A screw cap must seal on the knife-trimmed rim of a blown plastic tube, and this part goes between them. Taking the cap's axis and the flat underside of its roof as datum, a 10.4 mm spigot projects 2.2 mm down, inside a threaded bore, 14.0 mm at the root and about 13 mm at the crests. The tube's rim is flat, 11.2 to 13.0 mm across, and comes up against the part with about 100 N at full closing torque; no other faces may touch first. The spigot must still enter the tube's mouth. When the cap is off, the part has to stay in it without glue. It touches the sample, is steamed at 121 °C and meets ethanol and bleach. The yearly need is 300,000.

The rim is only as flat as a knife leaves it, so the seal has to be soft and thick enough to follow it. Silicone does this and bears steam, ethanol and bleach.

The bore is 10.1 mm. It stretches 3% over the 10.4 mm spigot, which holds the ring without glue. The outside is 13.4 mm: it covers the 13.0 mm rim with 0.2 mm to spare on each side, and, stretched to about 13.6 mm, still clears the 14.0 mm thread root. Where the thread's crests reach it, its soft edge gives way. Squeezed rubber can bulge down past both edges of the rim.

At 1.2 mm thick, the ring can be squeezed 0.3 mm, or 25%, and the spigot still projects 1.0 mm beyond it to enter the mouth. The torque that gives this squeeze is to be tested.

The band is only 1.65 mm wide, too narrow for a steel-rule die, so the ring is compression moulded. The mould parts at the face against the roof, which keeps flash off the face that meets the rim.

The part in build123d (millimetres):

```python
"""Sealing ring. Z = 0 is the face that meets the tube's rim; the cap's roof lies on the top face."""

from build123d import *

RING_D, RING_BORE, RING_T = 13.4, 10.1, 1.2

with BuildPart() as ring:
    with BuildSketch():
        Circle(RING_D / 2)
        Circle(RING_BORE / 2, mode=Mode.SUBTRACT)
    extrude(amount=RING_T)

result = ring.part
```
